An enclosed two-pole induction motor needs the conducting cage of its rotor, 3,000 a year, to give 1.05 N m at 3,400 rpm and up to 3.1 N m at starting. The cage fills a steel core 56 mm long and 62.4 mm across, which is ground outside afterwards; its 18 closed slots of 41 mm² are bounded by rounds of 1.1 and 2.5 mm radius, centred 20 and 27.9 mm from the axis, and twist by 15° from end to end. Past each core face there are at least 23 mm of room inside a winding with a 67 mm bore, and a 26 mm shaft collar stands at one end; the rotor's heat has to reach the motor's walls through the enclosed air, and any aluminium the works casts is A380.

Casting the cage through the slots makes bars and end rings one piece, with no joints to add resistance. The closed slots hold the melt, and the bars take their section and twist.

A380 conducts only about 23% as well as copper, so the rings must be large. With 18 bars and two poles a ring carries 1 / (2 × sin 10°) = 2.9 times a bar's current. To run at the bar's current density it needs 2.9 × 41 = 119 mm². It has about 133, being about 16 mm wide and 8.5 mm high.

The ring's outside stays 0.5 mm within the core's finished radius, so the core can be ground without touching aluminium. Its bore clears the shaft collar by 1.5 mm.

Nine blades on each ring, 3 mm thick and 7 mm high, stir the air and carry heat to the walls. Ring and blades together use 15.5 of the 23 mm. Both taper by about 3° to leave the die.

The model, in CadQuery:

```python
"""Rotor cage."""

import math
import cadquery as cq

CORE_L = 56
BARS = 18
BAR_SECTION = (20, 1.1, 27.9, 2.5)
SKEW = 15
RING_IN, RING_OUT, RING_H, WAFTER_R, WAFTER_H = 14.5, 30.7, 8.5, 24.5, 7  # bars and rings give 3400 rpm at 230 V with 23% of copper's conductivity


def pear(plane, inner, small, outer, large):
    """Two rounds on the x axis and the tangents between them."""
    flank = math.acos((small - large) / (outer - inner))
    c, s = math.cos(flank), math.sin(flank)
    return (
        plane.moveTo(inner + small * c, small * s)
        .threePointArc((inner - small, 0), (inner + small * c, -small * s))
        .lineTo(outer + large * c, -large * s)
        .threePointArc((outer + large, 0), (outer + large * c, large * s))
        .close()
    )


def rotor_bar():
    plane = cq.Workplane("XY", origin=(0, 0, -CORE_L / 2))
    return pear(plane, *BAR_SECTION).twistExtrude(CORE_L, SKEW)


bar, low, high = rotor_bar(), CORE_L / 2, CORE_L / 2 + RING_H

ring = (
    cq.Workplane("XZ")
    .polyline([(RING_IN, low), (RING_OUT, low), (RING_OUT - 0.4, high), (RING_IN + 0.5, high)])
    .close()
    .revolve(360, (0, 0, 0), (0, 1, 0))
    .faces(">Z")
    .edges()
    .fillet(1)
)

# blades that stir the enclosed air
blade = (
    cq.Workplane("XY", origin=(WAFTER_R, 0, high))
    .placeSketch(cq.Sketch().rect(8.5, 3).vertices().fillet(1))
    .extrude(WAFTER_H, taper=3)
)
for i in range(BARS // 2):
    ring = ring.union(blade.rotate((0, 0, 0), (0, 0, 1), i * 360 / (BARS // 2)))

cage = ring.union(ring.mirror("XY"))
for i in range(BARS):
    cage = cage.union(bar.rotate((0, 0, 0), (0, 0, 1), i * 360 / BARS))

result = cage
```
